One wrist motor of a handling robot drives its shaft train through a spur pair with a ratio of 2. Design the motor's pinion; 1,500 a year.

Distances count from the motor's mounting face. The shaft is 24 mm in diameter, with a shoulder at 9 mm, its end at 46 mm, an 8 × 7 × 28 key and an M8 thread. A washer, 42 × 4 mm, and a button screw hold the pinion.

The wheel has 100 teeth of module 2 and lies on a parallel axis 150 mm away. Its teeth stand from 32 to 50 mm. A second wheel begins at 54 mm, and its rim passes 48 mm from the motor's axis.

The motor must come out with its pinion on, through a 110 mm bore. Torque is 12 N m, at peaks 30, both ways, at up to 3,000 rpm in grease.

Module 2 and a centre distance of 150 mm leave 50 teeth. The tip diameter is 104 mm, which passes the motor's 110 mm bore.

The teeth run from 31 to 51 mm and overlap the wheel's by 1 mm at each side, so a small axial error costs no width. They end 3 mm before the second wheel. To stay within that length, the washer lies in a 46 mm recess, 4 mm deep. The recess starts at 47 mm, 1 mm beyond the shaft's end, so the screw clamps the pinion against the shoulder.

At peak the teeth carry 30 N m / 50 mm = 600 N, which is little. Speed matters more: 15.7 m/s at the pitch circle. So the blank is turned and hobbed from 16MnCr5, case-hardened for wear, and ground in the bore. The flanks still need honing by a gear shop to run quietly.

A 58 mm hub reaches back to the shoulder, and its broached keyway leaves over 13 mm of wall.

CAD program (CadQuery, mm):

```python
"""Pinion 5."""

import math
import cadquery as cq


def polar(r, angle):
    return r * math.cos(math.radians(angle)), r * math.sin(math.radians(angle))


CHAMFER = 0.5
KEY_8 = (8, 7, 4)  # width, height, sunk
BACKLASH = 0.12
SHAFT_SHOULDER = 9
PINION_5 = (2, 50, 31, 51)  # module, teeth, start, end
PINION_5_BLANK = (SHAFT_SHOULDER, ((58, 31), (104, 51)), ((24, 47), (46, 51)))  # start, outside, inside; steps as (diameter, up to z)


def keyway_depth(height, sunk, bore):
    """From the axis to the floor of a hub's keyway."""
    return bore / 2 + height - sunk + 0.3


def half_gap(r, pitch_r, module, backlash=BACKLASH):
    """Half the angle between two 20 degree involute teeth at a radius."""
    def involute(at):
        angle = math.acos(min(1, pitch_r * math.cos(math.radians(20)) / at))
        return math.tan(angle) - angle

    return math.degrees((math.pi / 2 * module + backlash) / 2 / pitch_r + involute(r) - involute(pitch_r))


start, ((hub, hub_end), (rim, end)), ((bore, bore_end), (recess, _)) = PINION_5_BLANK
module, teeth, gear_start, gear_end = PINION_5
key_width, key_height, key_sunk = KEY_8

# turned blank, with a lead-in on each square outer corner
body = (
    cq.Workplane("XZ")
    .polyline([
        (bore / 2 + CHAMFER, start),
        (hub / 2 - CHAMFER, start),
        (hub / 2, start + CHAMFER),
        (hub / 2, hub_end),
        (rim / 2 - CHAMFER, hub_end),
        (rim / 2, hub_end + CHAMFER),
        (rim / 2, end - CHAMFER),
        (rim / 2 - CHAMFER, end),
        (recess / 2 + CHAMFER, end),
        (recess / 2, end - CHAMFER),
        (recess / 2, bore_end),
        (bore / 2 + CHAMFER, bore_end),
        (bore / 2, bore_end - CHAMFER),
        (bore / 2, start + CHAMFER),
    ])
    .close()
    .revolve(360, (0, 0, 0), (0, 1, 0))
)

# gaps between the teeth
pitch_r = module * teeth / 2
flank = [polar(r, half_gap(r, pitch_r, module)) for r in (pitch_r + k * module for k in (-1.25, -0.1, 1.05))]
other = [(x, -y) for x, y in flank]
gap = (
    cq.Workplane("XY", origin=(0, 0, gear_start - 1))
    .moveTo(*flank[0])
    .threePointArc(flank[1], flank[2])
    .lineTo(flank[2][0] + 1, flank[2][1])
    .lineTo(other[2][0] + 1, other[2][1])
    .lineTo(*other[2])
    .threePointArc(other[1], other[0])
    .close()
    .extrude(gear_end - gear_start + 2)
    .edges("|Z")
    .edges("<X")
    .fillet((0.25 + 4 / teeth) * module)
)
gaps = (
    cq.Workplane("XY")
    .polarArray(0, 0, 360, teeth)
    .eachpoint(lambda place: gap.val().moved(place))
)

keyway = (
    cq.Workplane("XY", origin=(0, 0, start))
    .box(keyway_depth(key_height, key_sunk, bore), key_width, end - start, centered=(False, True, False))
)

result = body.cut(gaps).cut(keyway)
```
